- Passes the stroke of a magnetic release's plunger on to a breaker's trip lever.
- Datum z = 0: floor of a cup in the iron plunger's front, Ø3 and 5 mm deep. The pin is held in the cup.
- Return spring: Ø2.7 outside, Ø2.2 inside. It runs from the pin at z = 1.5 to the fixed core at z = 7.9, and presses with 1.4 N at rest.
- Fixed iron core: face at z = 7.9, with a Ø1.7 hole 6.4 mm long that the pin runs through.
- The plunger must stop 0.1 mm short of the core, or it may stick.
- Trip lever's face at z = 17.6 on the pin's axis, leaning 18° from square to it. The pin strikes it after 0.8 mm of free run, with about 5.5 N of magnetic pull.
- The pin must not carry flux across the gap.
- 2,000,000 a year.

A steel pin would bridge the magnet's gap, so this one is moulded in PBT-GF30 V0, as three diameters in line.

The head is Ø2.9 and 1.5 mm long, and is the seat for the spring. Three crush ribs 0.3 mm wide hold it in the cup: they reach Ø3.08, so each crest gives way by 0.04 mm. A plain head of Ø3.08 would be too heavy a press: 0.08 mm is 2.7% of a solid head, which at 9.5 GPa means some 250 MPa, and PBT-GF30 bears about 130. It would shave or jam on its way in. The ribs stand clear of the flat. They begin 0.3 mm behind the head's end, with a chamfer, so the head finds the cup before they bite. Next comes a shoulder of Ø2.05 that fits inside the spring and ends at z = 5.1, 0.1 mm beyond the plunger's face. It can't enter the core's Ø1.7 hole, so it meets the core after 2.8 mm and keeps iron off iron.

The shank is Ø1.5, with 0.2 mm of play in the hole, and ends at z = 16.8, 0.8 mm before the lever. At 5.5 N it carries 3 MPa of thrust. The lever's leaning face also pushes the tip sideways with up to 1.8 N, 3.3 mm beyond the core, which adds 18 MPa of bending. The sum of 21 MPa is still far below the 130 MPa that PBT-GF30 bears; the blow of a full short circuit has to be tested. The tip is rounded at R0.6.

A flat on the head takes the gate, so no gate mark spoils the press fit. It also lets air out of the cup as the head goes in.

CAD program (FreeCAD, mm):

```python
"""Push pin. z = 0 is the cup's floor, as in the brief, but the pin points to -z: the brief's z = 7.9 is -7.9 here."""

import FreeCAD as App
import Part
from FreeCAD import Vector

PADDLE = -3.8
YOKE_T = 1.5
YOKE_U = (0.25, 18.75)
TUBE_U = YOKE_U[0] + YOKE_T / 2
CORE_L = 4.9
AIR_GAP = 2.9
STROKE = 2.8
CUP_D = 3
CUP_DEPTH = 5
ARMATURE_U = TUBE_U + CORE_L + AIR_GAP
PUSH_D, PUSH_HEAD, PUSH_FLAT, RUN_UP = 1.5, 1.5, 1.05, 0.8
PUSH_L = ARMATURE_U + CUP_DEPTH - PADDLE - RUN_UP
HEAD_D, CRUSH_D, LEAD_IN = 2.9, 0.3, 0.3


def rod(d, length):
    """A round rod from the origin down along -z."""
    return Part.makeCylinder(d / 2, length, Vector(0, 0, -length))


def crush_rib(angle):
    """A rib along the head that crushes in the cup, chamfered where it enters."""
    rib = rod(CRUSH_D, PUSH_HEAD - LEAD_IN)
    rib = rib.makeChamfer(0.1, [e for e in rib.Edges if abs(e.CenterOfMass.z) < 0.01])
    rib.translate(Vector((CUP_D + 0.08 - CRUSH_D) / 2, 0, -LEAD_IN))
    rib.rotate(Vector(0, 0, 0), Vector(0, 0, 1), angle)
    return rib


head = rod(HEAD_D, PUSH_HEAD)
ribs = [crush_rib(angle) for angle in (30, 150, 270)]  # clear of the flat, which lies at 90
shoulder = rod(2.05, CUP_DEPTH + AIR_GAP - STROKE)  # shoulder that keeps the armature from sticking to the core
pin = head.multiFuse([shoulder, rod(PUSH_D, PUSH_L), *ribs]).removeSplitter()
tip = [e for e in pin.Edges if abs(e.CenterOfMass.z + PUSH_L) < 0.01]
pin = pin.makeFillet(0.6, tip)
# flat for the gate, which also lets the air out of the armature's cup
flat = Part.makeBox(2 * CUP_D, CUP_D - PUSH_FLAT, PUSH_HEAD, Vector(-CUP_D, PUSH_FLAT, -PUSH_HEAD))
pin = pin.cut(flat)

result = pin
Part.show(result)
```
